Two driven wheels move a 230 g toy robot over tables, wood and tile, and each needs a grippy tread. The axle is 12 mm above the floor. The hard plastic rim is 20 mm in diameter and 7 mm wide, with a ridge round its middle that is 21 mm in diameter, 1.6 mm wide at the crest and 2.4 mm at the foot. From the rim's mid-plane there are 4.0 mm to the gearbox on one side and 4.3 mm to a shell on the other, and a motor lies 12.9 mm above the axle. Each wheel drives with 18 N mm, spins on the spot often, and may be pressed down with 25 N. It has to go on by hand without glue; 400,000 a year.

Grip without glue calls for a soft part that holds itself on. TPE is injection moulded like any other plastic, with no curing, and is soft enough to strip off a core with a ridge round it.

The bore is moulded at 19.4 mm for a 20 mm rim. That 3% stretch grips the rim, yet still goes on by hand. A groove of 20.4 mm matches the ridge, which stops the tyre walking sideways when the robot spins.

The tread is 24 mm across, to suit the axle height. Stretched on the rim it grows by about 0.2 mm in radius and still passes below the motor. It falls by 0.1 mm toward each side, and the edges are rounded by 0.8 mm, so a turning wheel doesn't catch on a sharp corner.

The width equals the rim's 7 mm, leaving 0.5 mm to the gearbox and 0.8 mm to the shell.

CAD program (build123d, mm):

```python
"""Tyre."""

from build123d import *

WHEEL_D = 24
RIM_D = 20
RIDGE_D = 21
RIDGE_W = 1.6
WHEEL_W = 7
TYRE_STRETCH = 0.6  # the tyre is drawn as moulded; on its rim it stands 0.2 taller


def turned(profile, plane=Plane.XY, edges=()):
    """The profile (radius, height) revolved about the plane's normal; edges: (corner, radius) to round."""
    with BuildPart() as solid:
        with BuildSketch(Plane(plane.origin, plane.x_dir, -plane.y_dir)) as section:
            Polygon(*profile, align=None)
            for corner, radius in edges:
                fillet(section.vertices().sort_by_distance((*corner, 0))[0], radius)
        revolve(axis=Axis(plane.origin, plane.z_dir))
    return solid.part


rim, half, tread = (RIM_D - TYRE_STRETCH) / 2, WHEEL_W / 2, WHEEL_D / 2
profile = [(tread, 0), (tread - 0.1, -half), (rim, -half), (rim, -RIDGE_W / 2 - 0.4), ((RIDGE_D - TYRE_STRETCH) / 2, -RIDGE_W / 2)]
with BuildPart() as tyre:
    add(turned(profile + [(r, -z) for r, z in profile[:0:-1]], edges=[((tread - 0.1, way * half), 0.8) for way in (1, -1)]))

result = tyre.part
```
